This is the last turning piece of a robot's wrist, to which the tool is screwed. Depths are from the tool face, going back.

- Tool: a 45 mm pilot, which is also the cable passage right through; six M4 screws on 62 mm; a 4 mm dowel on the same circle, 15° anticlockwise from one of them as you face it.
- Zero mark: a 2 mm dot on the rim, 5 mm back from the tool face and 90° anticlockwise from that same screw. It lines up with a dot on the wrist.
- Bearing: 60 × 76 × 8 mm, from 17 to 25 mm deep. Its rings part at 67 mm diameter, and only the inner one turns with your piece.
- Gear: it sits behind the bearing with a 0.3 mm shim, and has six M3 threads on 53.5 mm. It must clamp the inner ring: its rim, from 60 to 66 mm across, bears on the shim at 25.3 mm. Inside the rim its own face is 25.7 mm deep, round a 45 mm bore.
- Lip seal: 70 mm shaft, from 9 to 14 mm deep, in grinding dust.

The drive's peak is 30 Nm; the tool weighs 8 kg. We build 200 robots a year, with one each.

Everything is round about one axis, so the piece is turned, with the holes added on the mill.

From the back, a 60 mm seat carries the bearing, a 65 mm shoulder stops the inner ring without touching the outer one, and a 70 mm rim carries the seal. The back ends at 25.5 mm, 0.2 mm short of the gear, so that the M3 screws squeeze the ring and not the flange. At 2.5 kN each they hold 6 × 2,500 × 0.15 × 0.031 = 70 Nm by friction, over twice the peak. Their heads are sunk below the tool face.

Nothing on the piece itself centres the gear: the back enters its rim by only 0.2 mm, all of it on the 0.5 mm chamfer, and the M3 holes leave 0.2 mm of play each way. So the gear is centred at assembly. An expanding 45 mm mandrel grips both bores while the M3 screws are tightened, and again whenever the gear has been off. For this the gear's bore must run true to its teeth within 0.02 mm, which is asked of its designer.

Friction then keeps the gear there. At peak its teeth also push it sideways, with about 1,000 N (30 Nm at 30 mm) against 6 × 2,500 × 0.15 = 2,250 N. Push and torque together take 0.44 + 0.43, nearly nine tenths of the grip.

The M4 threads are 8 mm deep and leave 2 mm of wall to the rim.

C45 can be hardened locally. The seal's track is induction-hardened, then plunge-ground so that no spiral marks pump grease out. Bearing seat and pilot are ground after that, in one clamping and the pilot right through, so that the mandrel sets the gear true to the bearing. The rest is blackened.

The model, in CadQuery:

```python
"""Tool flange.

z = 0 is the tool face, and the brief's depths run toward -z. RETAINER_BACK and FLANGE_SEAT are counted from the wrist's centre, FLANGE_DISTANCE behind that face.
"""

import math
import cadquery as cq

PITCH = {3: 0.5, 4: 0.7}
TAP_DRILL = {3: 2.5, 4: 3.3}
CLEARANCE = {3: 3.4, 4: 4.5}
COUNTERBORE = {3: 6, 4: 8}
LEAD_IN = 0.5
NIP = 0.2  # how far this piece's back runs past the shim, into the gear's rim; the gear's face lies 0.2 further back, so that the gear clamps shim and ring alone
THIN_SHIM = 0.3

FLANGE_DISTANCE = 75
BEARING_BORE, BEARING_WIDTH = 60, 8
FLANGE_SEAL = (70, 78, 5)
RETAINER_BACK = 58
FLANGE_SEAT, PASSAGE_D = RETAINER_BACK - BEARING_WIDTH, 45  # pilot bore 45 H7
FLANGE_BACK = FLANGE_SEAT - THIN_SHIM - NIP - FLANGE_DISTANCE
FLANGE_TRACK = (FLANGE_SEAL[0], -16, 0)

# Pitch circle, size, length and grip
MITRE_SCREWS = (53.5, 3, 25, 18)  # tightened with an expanding mandrel in both bores, which centres the gear
FLANGE_SCREWS = (62, 4, 12, 5.5)  # M4x12, of which the tool takes 5.5
FLANGE_DOWEL = (62, 4, 12, 6)


def blind_hole(d, depth, pilot_d, more):
    """A hole whose mouth is at z = 0. A blind thread or reamed hole is drilled on below its end."""
    r, pilot = d / 2, pilot_d / 2
    tip = -depth - more - pilot * math.tan(math.radians(20))
    return (
        cq.Workplane("XZ")
        .polyline([(0, 0), (r, 0), (r, -depth), (pilot, -depth), (pilot, -depth - more), (0, tip)])
        .close()
        .revolve(360, (0, 0, 0), (0, 1, 0))
    )


# The turned piece, with a chamfer on each square outer edge
bore, seat, track = PASSAGE_D / 2, BEARING_BORE / 2, FLANGE_TRACK[0] / 2
shoulder, shoulder_back, shoulder_lead = 65 / 2, RETAINER_BACK - FLANGE_DISTANCE, 0.25
track_back = FLANGE_TRACK[1]
body = (
    cq.Workplane("XZ")
    .polyline([
        (bore + LEAD_IN, FLANGE_BACK),
        (seat - LEAD_IN, FLANGE_BACK),
        (seat, FLANGE_BACK + LEAD_IN),
        (seat, shoulder_back),
        (shoulder - shoulder_lead, shoulder_back),
        (shoulder, shoulder_back + shoulder_lead),
        (shoulder, track_back),
        (track - LEAD_IN, track_back),
        (track, track_back + LEAD_IN),
        (track, -LEAD_IN),
        (track - LEAD_IN, 0),
        (bore + LEAD_IN, 0),
        (bore, -LEAD_IN),
        (bore, FLANGE_BACK + LEAD_IN),
    ])
    .close()
    .revolve(360, (0, 0, 0), (0, 1, 0))
)

# Counterbored clearance holes for the gear's screws
circle, size, length, grip = MITRE_SCREWS
body = (
    body.faces(">Z")
    .workplane(origin=(0, 0, 0))
    .polarArray(circle / 2, 30, 360, 6)
    .cboreHole(CLEARANCE[size], COUNTERBORE[size], -FLANGE_BACK - grip)
)

# Threads for the tool's screws
circle, size, length, grip = FLANGE_SCREWS
thread_depth = math.ceil(length - grip + 1.5 * PITCH[size])
thread = blind_hole(size, thread_depth, TAP_DRILL[size], 2 * PITCH[size]).translate((circle / 2, 0, 0))
for k in range(6):
    body = body.cut(thread.rotate((0, 0, 0), (0, 0, 1), 60 * k))

# Reamed hole for the tool's dowel
circle, size, length, grip = FLANGE_DOWEL
dowel_hole = (
    blind_hole(size, length - grip + 0.5, size - 0.2, 1)
    .translate((circle / 2, 0, 0))
    .rotate((0, 0, 0), (0, 0, 1), 15)
)
body = body.cut(dowel_hole)

# One of the two dots that stand in line when a joint is at zero. They give the motor's turn, and its encoder the angle within that turn.
flange_mark = cq.Workplane("XZ", origin=(0, 35, -5)).circle(2 / 2).extrude(2)

result = body.cut(flange_mark)
```
